Inside a serving robot, a 5 kg battery slides forward onto a flat deck, on rubber strips 4 mm thick, and must stay put when the robot brakes or is laid on its side for repair. That puts up to 49 N on this holder in any sideways or upward direction. With the datum on the deck under the battery's centre, the battery is 170 mm wide, 168 mm long and 120 mm high. It goes in and out from behind. A flat gate closes that way; its front face is 88 mm behind the datum and carries a 6 mm foam pad, which the battery squeezes to 4 mm. Its two M4 screws are 102 mm to each side and 49 mm up. An upper deck lies 149 mm above the lower one, and posts limit the width to 244 mm. The holder is fitted from above before the upper deck. 200 a year.

One folded sheet can guide, hold down and stop the battery, so there is no need for a box of several parts. I use 2 mm S235, laser cut and bent, with zinc against damp. For 49 N this is more than stiff enough.

The section is a hat that fits over the battery with 1 mm at each side and 2 mm above. Its feet reach 114 mm out, inside the posts, and take four M4 screws from above. The hat is 148 mm long, 20 mm shorter than the battery.

In front, a tab from each wall folds inwards and stops the battery. Behind, an ear from each wall folds outwards, clear of the battery's path, and carries an M4 clinch nut for the gate. Tabs and ears are 36 mm high and at the gate's level, so the battery is held between them in line.

CAD program (FreeCAD, mm):

```python
"""Battery hood. The datum, on the deck under the battery's centre, is at (0, -22, 177); forward is -y."""

import math

import FreeCAD as App
import Part
from FreeCAD import Vector

SIDES = (1, -1)  # left, right
CLEAR = {3: 3.4, 4: 4.5, 5: 5.5, 6: 6.6, 8: 9}  # ISO 273 medium clearance holes
CLINCH = {4: (5.4, 7.9, 2), 6: (8.7, 11, 4)}  # self-clinching nuts: hole in the sheet, body and height
CLINCH_HOLE = {d: hole for d, (hole, _, _) in CLINCH.items()}
WALL = 3  # of a cover that lies on the deck, with its top at BASE_TOP
BASE_TOP = 180
SHEET = 2  # thickness of the hood
MID_DECK = BASE_TOP - WALL
BATTERY, BATTERY_Y, PAD_T = (170, 168, 120), -22, 4  # its size, the y of its centre, and the thickness of the strips under it
HOOD_Y, HOOD_X, HOOD_FOOT = (-92, 56), BATTERY[0] / 2 + 2, 114
HOOD_SCREWS = [(s * 105, y) for s in SIDES for y in (-76, 34)]
GATE_GAP = 4
GATE_Y, GATE_Z, GATE_H, GATE_SCREW = BATTERY_Y + BATTERY[1] / 2 + GATE_GAP, 226, 36, 102


def rounded_polygon(corners):
    """A face through (u, v, radius) corners."""
    points = [Vector(u, v, 0) for u, v, _ in corners]
    bends = []  # start, middle and end of the arc at each corner
    for k, point in enumerate(points):
        radius = corners[k][2]
        if not radius:
            bends.append((point, point, point))
            continue
        to_last = (points[k - 1] - point).normalize()
        to_next = (points[(k + 1) % len(points)] - point).normalize()
        half = to_last.getAngle(to_next) / 2
        reach = radius / math.tan(half)
        middle = point + (to_last + to_next).normalize() * (radius / math.sin(half) - radius)
        bends.append((point + to_last * reach, middle, point + to_next * reach))
    edges = []
    for k, (start, middle, end) in enumerate(bends):
        edges.append(Part.LineSegment(bends[k - 1][2], start).toShape())
        if corners[k][2]:
            edges.append(Part.Arc(start, middle, end).toShape())
    return Part.Face(Part.Wire(edges))


def strip(points, t):
    """The section of a bent strip along its middle line, with an inside radius of one thickness."""
    p = [Vector(u, v, 0) for u, v in points]
    ways = [(b - a).normalize() for a, b in zip(p, p[1:])]
    edges = {1: [], -1: []}
    for k, point in enumerate(p):
        before, after = ways[max(k - 1, 0)], ways[min(k, len(ways) - 1)]
        mitre = Vector(0, 0, 1).cross(before + after) * (1 / (1 + before.dot(after)))
        turn = before.cross(after).z
        for side in SIDES:
            corner = point + mitre * (side * t / 2)
            edges[side].append((corner.x, corner.y, 0 if abs(turn) < 1e-6 else t if side * turn > 0 else 2 * t))
    return rounded_polygon(edges[1] + edges[-1][::-1])


def both_sides(half):
    """A line or outline, symmetric about u = 0, from its positive half."""
    return [(-u, *rest) for u, *rest in half[::-1]] + list(half)


def holes(d, places, way=(0, 0, 1), reach=6):
    """Cutters for round holes through the sheet at these points."""
    way = Vector(*way)
    return [Part.makeCylinder(d / 2, 2 * reach, Vector(*p) - way * reach, way) for p in places]


(front, back), side = HOOD_Y, HOOD_X - SHEET / 2 + 1
top, sole, stop = MID_DECK + PAD_T + BATTERY[2] + 1.5 * SHEET, MID_DECK + SHEET / 2, BATTERY_Y - BATTERY[1] / 2 - SHEET / 2

section = strip(both_sides([(side, top), (side, sole), (HOOD_FOOT, sole)]), SHEET)
section.Placement = App.Placement(Vector(0, back, 0), App.Rotation(Vector(1, 0, 0), 90))
hood = section.extrude(Vector(0, front - back, 0))

tabs = []
for s in SIDES:  # a stop in front, and an ear for the gate behind
    ear = GATE_Y - SHEET / 2
    for line in (
        [(s * side, front + 1), (s * side, stop), (s * (side - 20), stop)],
        [(s * side, back - 1), (s * side, ear), (s * (GATE_SCREW + 8), ear)],
    ):
        section = strip(line, SHEET).translated(Vector(0, 0, GATE_Z - GATE_H / 2))
        tabs.append(section.extrude(Vector(0, 0, GATE_H)))
hood = hood.multiFuse(tabs).removeSplitter()

hood = hood.cut(holes(CLEAR[4], [(*p, sole) for p in HOOD_SCREWS]))
hood = hood.cut(holes(CLINCH_HOLE[4], [(s * GATE_SCREW, GATE_Y, GATE_Z) for s in SIDES], (0, 1, 0)))

result = hood
Part.show(result)
```
